- Pivot for the two crossed levers of hand nippers for tile. One lever is fixed to it, the other turns through 22° on it.
- Datum: the plane where the levers meet, z to the front, mm.
- Fixed lever: z = 0.01 to 5.5, hole 7.5, with a 90° countersink opening to 11 at the front. The front must finish level.
- Turning lever: z = -0.01 to -4.70, bore 10, with a recess 14.5 wide and 0.8 deep round it at the back.
- The turning lever must never be nipped, however hard the joint is closed: 0.1 play across the bore, 0.2 along the axis.
- Up to 2.5 may stand out behind the levers.
- Shear between the levers: 1,450 N, repeated, with some twist.
- Oiled joint, dusty surroundings. 50,000 a year.

A shoulder separates the two duties. The 7.5 mm tail is set into the countersink and clamps the fixed lever against the shoulder. The turning lever runs on a 9.9 mm journal, 4.89 mm long for a 4.69 mm cheek, so the 0.2 mm of end play comes from the part and not from the riveting force.

I cold head it in C10C, which is soft enough to upset again at assembly. The tail is extruded first, then the head is upset with the journal at its final length. Before setting, the tail needs about 0.9 mm of extra length to fill the countersink.

The head is 14 mm across, to bear on the turning lever against twist, and 2.4 mm thick with a 1 mm chamfer. It stands 1.8 mm out of the back. The weakest section is the tail at the joint plane: 1,450 N / 44.2 mm² = 33 MPa in shear.

The part in CadQuery (millimetres):

```python
"""Rivet. As set: the tail clamps the front cheek on the shoulder, and the rear cheek turns under the head."""

import cadquery as cq

CHEEK = 5.5
LAP_GAP = 0.02
BORE = 10
TAIL_D = 7.5
SINK_D = 11
HEAD_D = 14
HEAD_H = 2.4
HEAD_CHAMFER = 1
SPOT_DEPTH = 0.8
PLAY, END_PLAY = 0.1, 0.2
HEAD_SEAT = SPOT_DEPTH - CHEEK - (END_PLAY - LAP_GAP)

shank, crown = (BORE - PLAY) / 2, HEAD_SEAT - HEAD_H

result = (
    cq.Workplane("XZ")
    .polyline([
        (0, crown), (HEAD_D / 2, crown), (HEAD_D / 2, HEAD_SEAT), (shank, HEAD_SEAT),
        (shank, LAP_GAP / 2), (TAIL_D / 2, LAP_GAP / 2),
        (TAIL_D / 2, CHEEK - (SINK_D - TAIL_D) / 2), (SINK_D / 2, CHEEK), (0, CHEEK),
    ])
    .close()
    .revolve(360, (0, 0, 0), (0, 1, 0))
    .faces("<Z").edges().chamfer(HEAD_CHAMFER)
)
```
